- Carries a welding robot's wire conduit and welding leads past the rear of the elbow, so that they don't drag on the housing.
- Datum: the rear of two M6 threads in the elbow's side; x forward, z up. The front thread is at x 53.5, z 7.5 mm. A 3 mm steel bracket skirt already lies over both, and the same screws pass through it.
- The conduit is 14 mm thick. Its loop clamp needs an M5 screw at x -182.5, z -84.6 mm, on the inner side, behind the housing's rear end at x -160.
- The welding leads are tied on near x -40, z -29 mm.
- Load at the clamp's screw: 40 N in any direction as the leads pull, sideways included.
- Spatter. 1,500 a year.

All points lie in one plane beside the elbow, so a flat plate will do. It runs back from the two screws as a band about 25 mm wide, then turns down past the housing's end to the clamp. The leads are tied round the band, which needs no holes for them.

A sideways pull is the worst case, because the plate bends over its thin side. The clamp is 201 mm from the rear screw: 40 × 201 = 8,040 N mm. Across that screw's hole about 20 mm of width is left, and at 6 mm thickness the stress is 8,040 / (20 × 6² / 6) = 67 MPa. The tip gives about 1 mm. A 3 mm plate would see four times the stress and swing eight times as far.

S355 plate is laser cut with 6.6 mm holes for the M6 screws and 5.5 mm for the clamp. It is tumbled, so that no edge cuts a lead, and then painted.

The model, in build123d:

```python
"""Cable arm, drawn flat: x runs forward, y is the brief's z, and z runs outward from the bracket's skirt.

The brief's datum, the rear M6 thread, is at x 48.5, y 210.6 here.
"""

from functools import cache
from build123d import *

CLEAR = {3: 3.4, 4: 4.5, 5: 5.5, 6: 6.6, 8: 9, 10: 11}
BRACKET_Z = 225
BRACKET_TILT = 8
BRACKET_SCREWS = [(46, -21), (100, -21)]
CABLE_ARM, CABLE_ARM_T = [(115, 208, 4), (111, 234, 4), (30, 224, 20), (-108, 178, 4), (-108, 164, 4), (-162, 110, 4), (-150, 98, 4), (-96, 156, 10), (36, 198, 20)], 6
HOSE_SCREW = (-134, 126)


def point(place, x=0, y=0, z=0):
    return (place * Pos(x, y, z)).position


def outline(corners):
    """A face from (x, y, radius) corners."""
    if sum(a[0] * b[1] - b[0] * a[1] for a, b in zip(corners, corners[1:] + corners[:1])) < 0:
        corners = corners[::-1]
    with BuildSketch() as sketch:
        Polygon(*[c[:2] for c in corners], align=None)
        for x, y, r in corners:
            if r:
                fillet(sketch.vertices().sort_by_distance((x, y, 0))[0], r)
    return sketch.face()


BRACKET = Pos(0, 0, BRACKET_Z) * Rot(0, -BRACKET_TILT, 0)


def bracket_screws(y):
    return [point(BRACKET, x, y, z) for x, z in BRACKET_SCREWS]


CABLE_ARM_HOLES = [(p.X, p.Z) for p in bracket_screws(0)]


@cache
def make_cable_arm():
    with BuildPart() as arm:
        with BuildSketch():
            add(outline(CABLE_ARM))
            with Locations(CABLE_ARM_HOLES):
                Circle(CLEAR[6] / 2, mode=Mode.SUBTRACT)
            with Locations(HOSE_SCREW):
                Circle(CLEAR[5] / 2, mode=Mode.SUBTRACT)
        extrude(amount=CABLE_ARM_T)
    return arm.part


result = make_cable_arm()
```
